Each pole of our switch has a moving head that carries a copper bridge and contains its two arcs. It splits down the middle; design the half, ideally one shape for both. That's 9,000 a year.

Datum: axis of a 6 mm rod that moves the head 10 mm; heads hang 40 apart on it. Distances are below the rod, or to each side of the head's centre, in mm.
- Bridge 12 x 30 x 2, seat at 33.2. A 10 mm spring, 15 long, presses on it from above. It must be able to lift 3.2.
- Fixed contacts 12 wide stand from 6.5 to 19 each side; with the switch closed their tops come up to 33 and their feet to 59. Contacts and bridge meet on 7 mm tips, each 1.5 high, 10.5 to each side.
- A fixed guide fin 4 thick stands on the centre, its top at 37 when closed. Cheeks 19.6 apart flank the head.

Arcs burn at both bridge ends on opening, and gas must leave downward. Spring force reaches 49 N.

Arc heat and spring load call for a glass-filled thermoset: BMC, compression-moulded and parted at the face where the halves meet. The shape is symmetrical about its centre, so two from the same mould close on each other.

Each half is 9.5 mm thick, making a 19 mm head between the cheeks. Two rooms, open below, surround the fixed contacts with 0.6 to 1 mm to spare at the sides, so the walls lie close to the arcs and gas goes down. The mouths flare 1 mm to find the contacts.

When closed, the contacts' tops stand 0.2 mm above the seat. Beyond the bridge's ends the rooms' roof lies 1 mm above the seat, which leaves 0.8 mm. A roof at 0.3 mm would leave 0.1 mm, less than mouldings and bent copper can hold, so the head might strike the contacts. The upper 1 mm of the bridge's ends is still held.

Between the rooms a middle wall parts the arcs and lifts the bridge on opening. A 5 mm slot in it slides on the fin and ends 0.8 mm above the fin's top when closed. Above the seat are a pocket for the bridge's lift and one for the spring.

The skirt ends 57.2 mm below the rod, 1.8 mm above the contacts' feet. A hub 19.7 mm long spaces the heads on the rod. Two 3.5 mm holes take M3 screws.

CAD program (build123d, mm):

```python
"""Chamber half. Two alike close round a bridge; the middle wall parts the two arcs and lifts the bridge; the hubs space the heads on the rod.

The origin is the middle of the bridge's seat, 33.2 below the rod's axis, on the face where the halves meet; Y points up to the rod, Z along it.
"""

from math import radians, sin
from build123d import *

MID = 2
PLAY = 0.3
FLOOR = 60  # height of the switch box's underside
PITCH = 40  # from pole to pole
CRANK_Z = FLOOR + 117
SWING = 14.5
ROD_R = 20
ROD_Z = CRANK_Z + ROD_R * sin(radians(SWING))
ROD_D = 6
STANDOFF_H = 25
PAN_Z = FLOOR + STANDOFF_H
BASE_H = 24
DRAFT = 1
DECK_Z = PAN_Z + MID + BASE_H
BAR_W = 12
BAR_T = 2
CONTACT_H = 28
CONTACT_Y = 19
CONTACT_GAP = 13
TIP_H = 1.5
WIPE, HEAD_CLEAR = 3.2, 1  # a head's travel after the tips meet; its room round the contacts
FIN_SLOT = 5
STROKE = 2 * (ROD_Z - CRANK_Z)
HEAD_Z = DECK_Z + CONTACT_H + 2 * TIP_H - WIPE + STROKE  # the bridge's seat
HEAD_ROD = ROD_Z - HEAD_Z
HALF_T, HUB_L, HEAD_SKIRT, HEAD_SCREWS, BRIDGE_L = 9.5, PITCH / 2 - PLAY, 24, [(-12, 14), (12, 14)], 30
CONTACT_SPRING = dict(wire=1.2, outer=10, active_coils=5, free_length=20, fitted_length=15, ends="closed")
CUT = Mode.SUBTRACT


def patch(x0, y0, x1, y1, r=0):
    """A rectangle between two corners."""
    with BuildSketch() as shape:
        with Locations(((x0 + x1) / 2, (y0 + y1) / 2)):
            Rectangle(abs(x1 - x0), abs(y1 - y0))
        if r:
            fillet(shape.vertices(), r)
    return shape.sketch


def rounds(d, *places):
    with BuildSketch() as shape:
        with Locations(*places):
            Circle(d / 2)
    return shape.sketch


inner, outer, roof = CONTACT_Y + HEAD_CLEAR, CONTACT_Y + 3.5, BAR_T + CONTACT_SPRING["fitted_length"]
side = [(outer, -HEAD_SKIRT), (outer, 6), (17, 19), (9, 22), (9, HEAD_ROD + 8)]
pocket, middle, deep = CONTACT_SPRING["outer"] / 2 + 0.5, CONTACT_GAP / 2 - HEAD_CLEAR, BAR_W / 2 + 2 * PLAY
mouth, throat, flare = -HEAD_SKIRT - 1, 2 - HEAD_SKIRT, 1.5
with BuildPart() as rooms:
    with BuildSketch():
        # the roof lies above the seat, since the closed contacts rise 0.2 past it
        Polygon((middle - flare, mouth), (inner + flare, mouth), (inner, throat), (inner, HEAD_CLEAR), (middle, HEAD_CLEAR), (middle, throat), align=None)
        mirror(about=Plane.YZ)
        add(patch(-BRIDGE_L / 2 - PLAY, -0.05, BRIDGE_L / 2 + PLAY, BAR_T + WIPE + 1.25))
    extrude(amount=HALF_T, taper=DRAFT / 2)
    with BuildSketch(Plane.YZ):
        Polygon((mouth, 0), (roof, 0), (roof, deep), (throat, deep), (mouth, deep + flare), align=None)
    extrude(amount=outer, both=True, mode=Mode.INTERSECT)
with BuildPart() as half:
    with BuildSketch() as outline:
        Polygon(*side, *[(-x, y) for x, y in reversed(side)], align=None)
        fillet(outline.vertices().filter_by_position(Axis.Y, 0, 60), 3)
        add(patch(-FIN_SLOT / 2, mouth - 1, FIN_SLOT / 2, -3, 1), mode=CUT)
    extrude(amount=HALF_T, taper=DRAFT)
    with BuildSketch():
        add(rounds(ROD_D + 7, (0, HEAD_ROD)))
    extrude(amount=HUB_L, taper=DRAFT)
    add(rooms.part, mode=CUT)
    with BuildSketch():
        add(patch(-pocket, BAR_T, pocket, roof + 0.03))
    extrude(amount=pocket, taper=DRAFT / 2, mode=CUT)
    with BuildSketch():
        add(rounds(ROD_D + 2 * PLAY, (0, HEAD_ROD)))
        add(rounds(3.5, *HEAD_SCREWS))
    extrude(amount=HUB_L, taper=DRAFT / 2, mode=CUT)

result = half.part
```
